- Purpose: holds a magnet under the tail of a torch's clip, so that the torch hangs on steel panels. Thumbs also press on it.
- Datum: x from the clip's pivot toward its mouth, z = 0 on the jaw's outer face, which looks down. Sizes in mm.
- Jaw: PC-ABS, with a recess 0.5 deep. Its symmetric outline has corners at (−10.8, ±11.5), (−0.5, ±11.5) and (6, ±5), with radii of 1.5 to 2 and 0.1 to spare all round.
- Magnet: a disc, 12 across and 3 thick, 2.5 g, centred at x −2.4. It should lie as near the panel as strength allows.
- Load: 27 N from a thumb at the rear edge; falls of 1 m with a 45 g torch.
- Quantity: 50,000 a year.

A solid block would sink as it cools and waste weight, so this is a cup, open toward the jaw. It is injection moulded in PC-ABS, because the jaw is PC-ABS and the two can then be welded ultrasonically. Ridges 0.3 mm high on both side rims start the melt, and the rim stands 0.5 mm into the jaw's recess, which locates it.

The cup is 4.5 mm deep below the jaw. A 1.5 mm floor leaves 3.5 mm up to the rim, so the 3 mm magnet lies glued on the floor, near the panel, and the jaw closes it in. Two ribs beside the magnet leave it 0.1 mm on each side and centre it sideways while the glue sets.

The outer walls slope by 6 degrees, which lets the cup leave its mould easily, and a 0.5 mm radius takes the sharpness off the edge that the thumb feels.

The model, in CadQuery:

```python
"""Rear block."""

import cadquery as cq

WALL = 1.5
RIB = 1.0
PLAY = 0.2
EDGE_R = 0.5
RIB_DRAFT = 0.5
RIDGE_H, BLOCK_RIDGE = 0.3, (-9, -1, 10.6)  # weld ridges: from x, to x, y
BLOCK = [(-10.8, 11.5), (-0.5, 11.5), (6, 5)]
BLOCK_END_R, BLOCK_R = 2, 1.5  # corners at the low x end, other corners
BLOCK_H, BLOCK_DRAFT, BLOCK_SUNK = 4.5, 6, 0.5  # the block is a cup, welded on over a magnet
MAGNET_X = -2.4
MAGNET_D = 12

# A symmetric outline from its rows.
corners = [(x, -y) for x, y in BLOCK] + [(x, y) for x, y in BLOCK[::-1]]
outline = (
    cq.Sketch()
    .polygon(corners + corners[:1])
    .vertices("not <X")
    .fillet(BLOCK_R)
    .reset()
    .vertices("<X")
    .fillet(BLOCK_END_R)
    .reset()
)

block = (
    cq.Workplane("XY", origin=(0, 0, BLOCK_SUNK))
    .placeSketch(outline)
    .extrude(-(BLOCK_H + BLOCK_SUNK), taper=BLOCK_DRAFT)
    .faces("<Z")
    .edges()
    .fillet(EDGE_R)
)

cavity = (
    cq.Workplane("XY", origin=(0, 0, BLOCK_SUNK))
    .polyline(corners)
    .close()
    .offset2D(-(WALL + PLAY), "intersection")
    .extrude(-(BLOCK_H + BLOCK_SUNK - WALL), taper=BLOCK_DRAFT)
)
block = block.cut(cavity)

# Energy directors along both sides. They are drawn sunk into the piece that they melt into.
start, end, ridge_y = BLOCK_RIDGE

for side in (-1, 1):
    # ribs beside the magnet
    rib = (
        cq.Workplane("XY", origin=(MAGNET_X - 1, side * (MAGNET_D + RIB + 2 * PLAY) / 2, RIB - BLOCK_H))
        .rect(MAGNET_D + 1, RIB + PLAY)
        .extrude(BLOCK_H - RIB, taper=RIB_DRAFT)
    )
    ridge = (
        cq.Workplane("YZ", origin=(start, side * ridge_y, BLOCK_SUNK))
        .polyline([(-RIDGE_H, 0), (RIDGE_H, 0), (0, RIDGE_H)])
        .close()
        .extrude(end - start)
    )
    block = block.union(rib).union(ridge)

result = block
```
